Eight wheels per robot, 480 a year, drive or guide rubber tracks through mud and grit. All eight should be the same part.

The track is 80 mm wide, with its cords 3 mm above the inner face. Every 42 mm it has one inner lug, 23 mm long and 33 wide at the root, 22 high, with flanks sloping 19 degrees. At 129 rpm the track must run at 5 km/h or more, and 54 N m must give at least 480 N of pull. Peak torque is 110 N m, and the closed brake holds up to 140 N m.

The wheel slides onto a 44.96 mm sleeve with an 8 mm key that stands 3 mm proud and is at least 50 mm long. Its inboard end meets a shoulder 38 mm from the track's middle plane; its outboard end must lie 30 mm beyond that plane. The wheel also has to keep the track from walking off sideways.

Speed and pull settle the size: 15 pitches per turn give only 4.9 km/h, and 17 give only 475 N. With 16, the cords run at a radius of 107 mm, so the discs are 208 mm across.

Mud would pack between solid teeth. Sixteen 12 mm pins between two discs drive the lugs instead, and the cage stays open. Hub, discs and pins are one A356 sand casting with a core for the cage; 480 a year is few for a die. The bore, ends and keyway are machined.

Under the brake's 140 N m, one pin, 92 mm from the axis, may take 140 / 0.092 = 1.5 kN. Over the full 50 mm between the discs, with fixed ends, that bends it at 56 MPa. The pins run into the discs with 3 mm radii, and the discs thicken from 5 to 8 mm toward the hub.

A bead inside each disc guides the lugs with 1.5 mm of play a side. The beads bury the pins' radii on the sides that the lugs' push bends, and sharp corners there would weaken the pins, so the pins leave the beads' faces with radii of 1.5 mm. A lug midway between the beads still clears them. The corners down the beads' flanks stay sharp, but they run nearly along the pins, so bending hardly pulls them open. The hub is 68 mm long, 8 of it inboard of the disc.

The model, in CadQuery:

```python
"""Track wheel. A lantern wheel, cast in one piece: its pins drive the track's lugs.

z = 0 is the hub's inboard end, and z points outboard; the track's middle plane lies at z = 38.
"""

import math
import cadquery as cq

LUG_W = 33
LUG_TAPER = 19
WHEEL_D, WHEEL_W, DISC_T = 208, 60, 5
PIN_D, PIN_CIRCLE, PINS = 12, 184, 16
HUB_D, HUB_L = 60, 68
DISC_ROOT, DISC_FLAT_D, CAST_R = 8, 156, 3  # the discs thicken toward the hub
GUIDE_FACE, GUIDE_FOOT, GUIDE_PLAY = (182, 192), (176, 195), 1.5  # a bead inside each disc, below the pins' crests, guides the lugs
GUIDE_ROOT = 1.5  # radius where the pins leave the beads' faces; more would stand in the lugs' way
DISC_HOLE, DISC_HOLE_CIRCLE, DISC_HOLES = 4, 168, 2
BIG_BORE = 45
KEY_W = 8
KEY_PROUD = 3.3
KEY_PLAY = 0.02


def polar(r, degrees):
    return r * math.cos(math.radians(degrees)), r * math.sin(math.radians(degrees))


def chamfered(points):
    """A closed section's (diameter, z) corners, with those that name a chamfer cut back."""
    out = []
    for before, point, after in zip(points[-1:] + points[:-1], points, points[1:] + points[:1]):
        if len(point) == 2:
            out.append(point)
            continue
        for other in (before, after):
            dr, dz = (other[0] - point[0]) / 2, other[1] - point[1]
            share = point[2] / math.hypot(dr, dz)
            out.append((point[0] + 2 * dr * share, point[1] + dz * share))
    return out


def round_piece(points):
    """A round piece, revolved about z from half its section."""
    half = [(d / 2, z) for d, z in chamfered(points)]
    return cq.Workplane("XZ").polyline(half).close().revolve(360, (0, 0, 0), (0, 1, 0))


def keyway(bore, wide=KEY_W, proud=KEY_PROUD):
    """A hub's keyway, toward +x."""
    return cq.Workplane("XY").box(bore / 2 + proud, wide + KEY_PLAY, HUB_L, centered=(False, True, False))


CAGE_LOW, CAGE_HIGH = HUB_L - WHEEL_W + DISC_T, HUB_L - DISC_T  # the discs' inner faces
DISC_SPOTS = [polar(DISC_HOLE_CIRCLE / 2, 180 / PINS + k * 360 / DISC_HOLES) for k in range(DISC_HOLES)]
TRACK_WHEEL = [(BIG_BORE, 0, 0.8), (HUB_D, 0, 0.8), (HUB_D, HUB_L - WHEEL_W), (WHEEL_D, HUB_L - WHEEL_W, 0.8), (WHEEL_D, HUB_L, 0.8), (BIG_BORE, HUB_L, 0.8)]


def lug_half(d):
    """Half a lug's width where it crosses that diameter of a wheel."""
    return LUG_W / 2 - (WHEEL_D - d) / 2 * math.tan(math.radians(LUG_TAPER))


def cage_room(outside):
    """The room between a wheel's discs, out to that diameter: the casting's core."""
    taper = DISC_ROOT - DISC_T
    corners = [(HUB_D / 2, CAGE_LOW + taper), (DISC_FLAT_D / 2, CAGE_LOW), (outside / 2, CAGE_LOW),
               (outside / 2, CAGE_HIGH), (DISC_FLAT_D / 2, CAGE_HIGH), (HUB_D / 2, CAGE_HIGH - taper)]
    ring = cq.Sketch().polygon(corners + corners[:1]).vertices("<X").fillet(2 * CAST_R)
    pins = cq.Workplane("XY").polarArray(PIN_CIRCLE / 2, 0, 360, PINS).circle(PIN_D / 2).extrude(HUB_L)
    room = (
        cq.Workplane("XZ")
        .placeSketch(ring)
        .revolve(360, (0, 0, 0), (0, 1, 0))
        .cut(pins)
        .faces("|Z")
        .edges("%CIRCLE")
        .edges(cq.selectors.RadiusNthSelector(0))
        .fillet(CAST_R)
    )
    for side, disc in ((-1, CAGE_LOW), (1, CAGE_HIGH)):
        face = [(d, (CAGE_LOW + CAGE_HIGH) / 2 + side * (lug_half(d) + GUIDE_PLAY)) for d in GUIDE_FACE]
        room = room.cut(round_piece([(GUIDE_FOOT[0], disc), *face, (GUIDE_FOOT[1], disc)]))
    # The edges between pins and beads' faces are those that cross a face from its inner to its outer diameter
    return (
        room.edges()
        .filter(lambda edge: sorted(round(2 * math.hypot(v.X, v.Y)) for v in edge.Vertices()) == [*GUIDE_FACE])
        .fillet(GUIDE_ROOT)
    )


result = (
    round_piece(TRACK_WHEEL)
    .cut(cage_room(WHEEL_D + 2))
    .cut(keyway(BIG_BORE))
    .cut(cq.Workplane("XY").pushPoints(DISC_SPOTS).circle(DISC_HOLE / 2).extrude(HUB_L))
)
```
